Two Peltier modules heat or cool a laboratory block on a shaking platform. This part takes up their waste heat and also carries them.

- Datum: top of the carrier below, at its centre; y runs with the air, front to rear.
- Modules of 40 x 40 mm at x ±24 lie on it at z 29.5. They draw 100 W together, plus the heat they pump, and need a flat face.
- Fans offer up to 30 m³/h along y.
- Four 5 mm shoulder screws at (±24, ±25) pull from below through 10 mm spring packs, 420 N each.
- Carrier screws: M4 at (±61.5, ±41.5), M5 at (±65, 0), driven from above.
- The frame on top is held by M3 screws at (±50, ±42.5).
- 4 mm bushes of two spring pins at (±15.7, -41.7); module and sensor wires pass down near the middle.
- It moves 1.5 mm each way in an opening of 123 x 101 mm.
- 3,000 a year.

The air runs along one axis, so one constant section does nearly everything, and that is an extrusion in 6063, sawn to 94 mm. The length leaves 2 mm to the opening at each end of the orbit.

A 5.5 mm base carries the modules. From it hang 22 fins, 23 mm long and tapering from 1.8 to 1.4 mm, with about 0.09 m² between them after milling. The gaps are about nine times as deep as wide, which a die can still form. The middle gap is left 8.6 mm wide, for a 6 mm wire hole and the wires.

A 3 mm leg at each side ends in a foot 4 mm thick, outside the fins, where the carrier's screws can be reached from above. The fins stop 1 mm short of the carrier.

Pockets of 10.4 mm are milled up through the fins for the spring packs, and slots from the front for the spring pins. The undersides of the feet are faced first, since the screws would otherwise bend the part to the fixture and it would spring back. The top is faced last, with the part screwed down by its feet, so that it stays flat when released.

CAD program (CadQuery, mm):

```python
"""Heat sink."""

import cadquery as cq

CHASSIS_Z = 46
CHASSIS_T = 10
CHASSIS_TOP = CHASSIS_Z + CHASSIS_T
CRANK_H = 14
CRANK_Z = CHASSIS_TOP
CARRIER_Z = CRANK_Z + CRANK_H
CARRIER_H = 10
SINK_SCREWS = [(x, y) for x in (-61.5, 61.5) for y in (-41.5, 41.5)]
TIES = [(-65, 0), (65, 0)]
PLATE_TOP = 123
PLATE_T = 10
PELTIER_T = 4
PELTIER_X = 24
NEST_DEPTH = 0.5
PLATE_Z = PLATE_TOP - PLATE_T
SINK_Z, SINK_TOP = CARRIER_Z + CARRIER_H, PLATE_Z + NEST_DEPTH - PELTIER_T
SINK_H = SINK_TOP - SINK_Z
SINK_HALF, SINK_L, SINK_BASE, SINK_LEG, FOOT_X, FOOT_T = 56, 94, 5.5, 3, 70, 4
FINS, FIN_T = [5.2 + 4.2 * n for n in range(11)], 1.8
SPOT_D, SPOT_Z, NOTCH_W = 10.4, SINK_H - SINK_BASE + 0.1, 10  # milled through the fins, for the stack screws and the spring pins
STACK_SCREWS = [(x, y) for x in (-PELTIER_X, PELTIER_X) for y in (-25, 25)]
WIRE_Y, WIRE_D = -25, 6
STEM_D = 5
FRAME_SCREWS = [(x, y) for x in (-50, 50) for y in (-42.5, 42.5)]
BRIDGE_Y = -42
CONTACT_X = 15.7
CONTACT_T = 1
CONTACT_Y = BRIDGE_Y + 0.8  # back of the frame's contact strips, which press on the spring pins
PROBES = [(x, CONTACT_Y - CONTACT_T / 2) for x in (-CONTACT_X, CONTACT_X)]
PROBE_D = 4


def both_halves(corners):
    return corners + [(-x, y) for x, y in reversed(corners)]


def sink_section(stock=0):
    """Corners of the extrusion: base on top, fins hanging from it, and a leg with a foot at each side."""
    root, inner = SINK_H - SINK_BASE, SINK_HALF - SINK_LEG
    fins = [corner for x in FINS for corner in ((x - FIN_T / 2, root), (x - FIN_T / 2 + 0.2, 1), (x + FIN_T / 2 - 0.2, 1), (x + FIN_T / 2, root))]
    return both_halves(fins + [(inner, root), (inner, -stock), (FOOT_X, -stock), (FOOT_X, FOOT_T), (SINK_HALF, FOOT_T), (SINK_HALF, SINK_H + stock)])


sink = cq.Workplane("XZ").polyline(sink_section()).close().extrude(SINK_L / 2, both=True)

sink = sink.cut(cq.Workplane("XY").pushPoints(STACK_SCREWS).circle(SPOT_D / 2).extrude(SPOT_Z))
for x, y in PROBES:
    notch = cq.Workplane("XY").center(x, -SINK_L / 2).slot2D(2 * (y + SINK_L / 2) + NOTCH_W, NOTCH_W, 90).extrude(SPOT_Z)
    sink = sink.cut(notch)

base_top = cq.Workplane("XY", origin=(0, 0, SINK_H))
for places, d in ((STACK_SCREWS, STEM_D + 0.2), ([(0, WIRE_Y)], WIRE_D), (PROBES, PROBE_D), (FRAME_SCREWS, 3)):
    sink = sink.copyWorkplane(base_top).pushPoints(places).hole(d, SINK_BASE)

foot_top = cq.Workplane("XY", origin=(0, 0, FOOT_T))
for places, d in ((SINK_SCREWS, 4.5), (TIES, 5.5)):
    sink = sink.copyWorkplane(foot_top).pushPoints(places).hole(d, FOOT_T)

result = sink
```
